A palletizing robot's crank needs a weight at its end that gives at least 80 N m about the shoulder axis when the crank is level. Datum: the shoulder axis and the crank's rear face, with the crank pointing straight back. The crank ends in a flat head, 18 mm thick, 120 mm along the crank and 322 mm high, centred 615 mm out and 42 mm below the axis. The weight goes on its rear face.

Keep it more than 550 mm out along the crank, clear of the pedestal, and within 780 mm of the axis. It may stand 70 mm off the head. In a crash, a 16 mm levelling rod crosses at 45° past a point 550 mm out, 122 mm above the axis and 18 mm behind the face. The weight starts and stops with the arm all day and must never work loose. 120 a year.

Steel gives the moment in little depth: a block of S235, 120 x 322 x 50 mm, weighs about 15 kg, and 15 x 9.81 x 0.615 = 90 N m. It follows the outline of the crank's head, so it needs no more swing room than the head does. It is milled from plate.

Four M10 threads, 20 mm deep, take screws from the crank's side. Two 12 mm dowels, pressed in 228 mm apart, place the weight: the upper one fits a round hole in the head, the lower one a slot that points at the first. The screws' grip carries the shear: at 25 kN each and a friction of 0.1, four hold 4 x 25 x 0.1 = 10 kN, over 60 times the weight's 150 N. Medium threadlocker keeps them from working loose.

The upper inner corner would pass the levelling rod by about 1 mm in a crash. A 70 mm cutter therefore takes that corner away to 36 mm deep, which covers the rod's lane and costs only about 0.2 kg. The outer rear edges have a 2 mm chamfer.

The part in FreeCAD (millimetres):

```python
"""Counterweight. The origin is on the shoulder axis, 40 mm behind the crank's rear face; x points out along the crank, y down, and z towards the crank."""

import FreeCAD as App
import Part
from FreeCAD import Vector


def grid(across, high, centre=(0, 0)):
    """The four corners of a rectangle."""
    return [(centre[0] + i * across / 2, centre[1] + j * high / 2) for i, j in ((1, 1), (-1, 1), (-1, -1), (1, -1))]


PITCH = {3: 0.5, 4: 0.7, 5: 0.8, 6: 1, 8: 1.25, 10: 1.5, 12: 1.75, 16: 2}
TAP_DRILL = {3: 2.5, 4: 3.3, 5: 4.2, 6: 5, 8: 6.8, 10: 8.5, 12: 10.2, 16: 14}
EDGE = 0.5  # the break on machined edges that a hand meets
PRESS = 0.03
RUN_OUT = 3  # pitches of drilled hole under a thread
DOWEL = (12, 32)
WEB = (40, 58)  # the crank's head, from its rear face to its front
WEIGHT_AT, WEIGHT_FAR, WEIGHT_EDGE = 615, -10, 2  # the weight lies behind the crank's head, and swings outside the pedestal
WEIGHT_OUTLINE = (120, 322, 8, (WEIGHT_AT, 42))  # across, high, corner radius, centre
WEIGHT_SCREWS = (10, grid(60, 100, (WEIGHT_AT, 54)), 20)  # thread, places, and the depth to which their holes are tapped
WEIGHT_DOWELS, WEIGHT_PIN_OUT = [(WEIGHT_AT, -60), (WEIGHT_AT, 168)], 11
WEIGHT_RELIEF, WEIGHT_RELIEF_AT, WEIGHT_RELIEF_END = 70, (552, -122), 4  # room for the levelling rod behind the top corner


def rounded_box(across, high, radius, centre, low, top):
    """A block with rounded upright edges."""
    corner = Vector(centre[0] - across / 2, centre[1] - high / 2, low)
    block = Part.makeBox(across, high, top - low, corner)
    upright = [e for e in block.Edges if abs(e.Vertexes[0].Z - e.Vertexes[1].Z) > 0.01]
    return block.makeFillet(radius, upright)


def edges_at(shape, z):
    """The edges that lie at height z."""
    return [e for e in shape.Edges if abs(e.CenterOfMass.z - z) < 0.001]


def holes(shape, places, z, steps):
    """Stepped holes down from a face: (diameter, depth) for each step."""
    for x, y in places:
        for d, depth in steps:
            shape = shape.cut(Part.makeCylinder(d / 2, depth, Vector(x, y, z - depth)))
    return shape


def tapped(shape, screws, z):
    size, places, depth = screws
    return holes(shape, places, z, [(size, depth), (TAP_DRILL[size], depth + RUN_OUT * PITCH[size])])


weight = rounded_box(*WEIGHT_OUTLINE, WEIGHT_FAR, WEB[0])
weight = weight.makeChamfer(WEIGHT_EDGE, edges_at(weight, WEIGHT_FAR))
weight = holes(weight, [WEIGHT_RELIEF_AT], WEB[0], [(WEIGHT_RELIEF, WEB[0] - WEIGHT_RELIEF_END)])
weight = weight.makeChamfer(EDGE, edges_at(weight, WEB[0]))
weight = tapped(weight, WEIGHT_SCREWS, WEB[0])
weight = holes(weight, WEIGHT_DOWELS, WEB[0], [(DOWEL[0] - PRESS, DOWEL[1] - WEIGHT_PIN_OUT)])

result = weight
Part.show(result)
```
